Design the piece that joins a gearmotor to the side wall of a robotic mower's tub and supports the wheel shaft; 60,000 a year. Distances run outward from the wall's seat. The wall has a 58.6 mm hole, opened to 62 mm for the first 3.2 mm to take an O-ring of 58 x 2.5 mm, and four holes for 4.2 mm screws at the corners of a 58 mm square. The gearbox's front is 52 mm across and ends level with the seat, with a 25 mm pilot 2 mm high and four M4 threads on a 44 mm circle, on the square's diagonals. The 12 mm shaft needs a 6001 bearing from 13 mm and a 12 x 30 x 7 seal from 22 mm. The wheel turns 32 mm out. It loads the shaft with up to 118 N at 56 mm, and the gearbox reacts 9 N·m. Mud and hose water reach the outside.

One piece has to hold the gearbox and the bearing on one line and close the tub's hole. I mould it in PA6 with 30% glass, as a 72 mm square plate 4 mm thick with a hub on the outside and a ring on the inside.

The ring is 57.8 mm outside, so it enters the wall's hole with 0.4 mm of play all round, and it squeezes the O-ring from 2.5 to 2.0 mm. Its bore takes the gearbox's front with 0.1 mm of play all round.

Glass-filled nylon shrinks unevenly, so the hub is moulded with stock and then bored: 27.96 mm for a press fit on the bearing, 30 mm for the seal. The hub ends at 29.5 mm, short of the wheel. At its root the wheel's load gives at most 118 × 52 / 3,170 = 1.9 MPa. Four ribs brace it, set between the screws so that a driver can reach them. The torque puts 9 / (4 × 0.022) = 102 N on each gearbox screw. These four screws pass through the plate inside the O-ring, so each needs a rubber ring under its head to keep water out of the tub.

The part in CadQuery (millimetres):

```python
"""Motor flange. z runs outward along the shaft; the wall's seat lies at z = 125."""

from math import radians, tan
import cadquery as cq

DRAFT, RIB_DRAFT = 1, 0.6
BIG_CLEAR_R = 2.3
FLANGE_Y = 125
GEAR_PCD = 44
FLANGE_THICK, FLANGE_BOLT, SPIGOT_R = 4, 29, 29
WHEEL_BEARING_Y = 138
SHAFT_SEAL_Y = 147


def grow(long, draft=RIB_DRAFT):
    """What a drafted wall gains over that length."""
    return long * tan(radians(draft))


def turned(points):
    """A round piece: its section (radius, z), revolved about z."""
    return cq.Workplane("XZ").polyline(points).close().revolve(360, (0, 0, 0), (0, 1, 0))


FLANGE_END = SHAFT_SEAL_Y + 7.5
FLANGE_SEATS = [(15.3, FLANGE_END), (15, FLANGE_END - 0.5), (15, SHAFT_SEAL_Y), (14.3, SHAFT_SEAL_Y), (13.98, SHAFT_SEAL_Y - 0.6), (13.98, WHEEL_BEARING_Y)]  # a 12 x 30 x 7 seal, and a 6001

top = FLANGE_Y + FLANGE_THICK
side = 2 * FLANGE_BOLT + 14

plate = (
    cq.Workplane("XY", origin=(0, 0, FLANGE_Y))
    .placeSketch(cq.Sketch().rect(side, side).vertices().fillet(7))
    .extrude(FLANGE_THICK, taper=DRAFT)
)

spigot = turned([
    (26.1 + grow(7), FLANGE_Y - 7),
    (SPIGOT_R - 0.1, FLANGE_Y - 7),
    (SPIGOT_R - 0.1 + grow(8), FLANGE_Y + 1),
    (26.1, FLANGE_Y + 1),
    (26.1, FLANGE_Y),
])

boss = turned([
    (0, top - 1),
    (17.4 + grow(FLANGE_END - top + 1), top - 1),
    (17.4, FLANGE_END),
    (0, FLANGE_END),
])

# two crossed ribs, sloped at 45 degrees toward the rim
rib_root = 1.1 + grow(15)
rib = (
    cq.Workplane("YZ")
    .polyline([(-rib_root, top - 1), (rib_root, top - 1), (1.1, top + 14), (-1.1, top + 14)])
    .close()
    .extrude(34, both=True)
)
slope = turned([(0, top - 2), (35, top - 2), (17, top + 16), (0, top + 16)])
ribs = rib.union(rib.rotate((0, 0, 0), (0, 0, 1), 90)).intersect(slope)

bore = turned([
    (0, FLANGE_END),
    *FLANGE_SEATS,
    (12.7 + grow(WHEEL_BEARING_Y - FLANGE_Y - 2.5, 1.5), WHEEL_BEARING_Y),
    (12.7, FLANGE_Y + 2.5),
    (12.5, FLANGE_Y + 2.5),  # the gearbox's 25 pilot
    (12.5 + grow(3.5), FLANGE_Y - 1),
    (0, FLANGE_Y - 1),
])

flange = (
    plate.union(spigot)
    .union(boss)
    .union(ribs)
    .cut(bore)
    .copyWorkplane(cq.Workplane("XY", origin=(0, 0, top)))
    .polarArray(GEAR_PCD / 2, 45, 360, 4)
    .hole(2 * BIG_CLEAR_R, FLANGE_THICK + 0.2)
    .rarray(2 * FLANGE_BOLT, 2 * FLANGE_BOLT, 2, 2)
    .hole(2 * BIG_CLEAR_R, FLANGE_THICK + 0.2)
)

result = flange
```
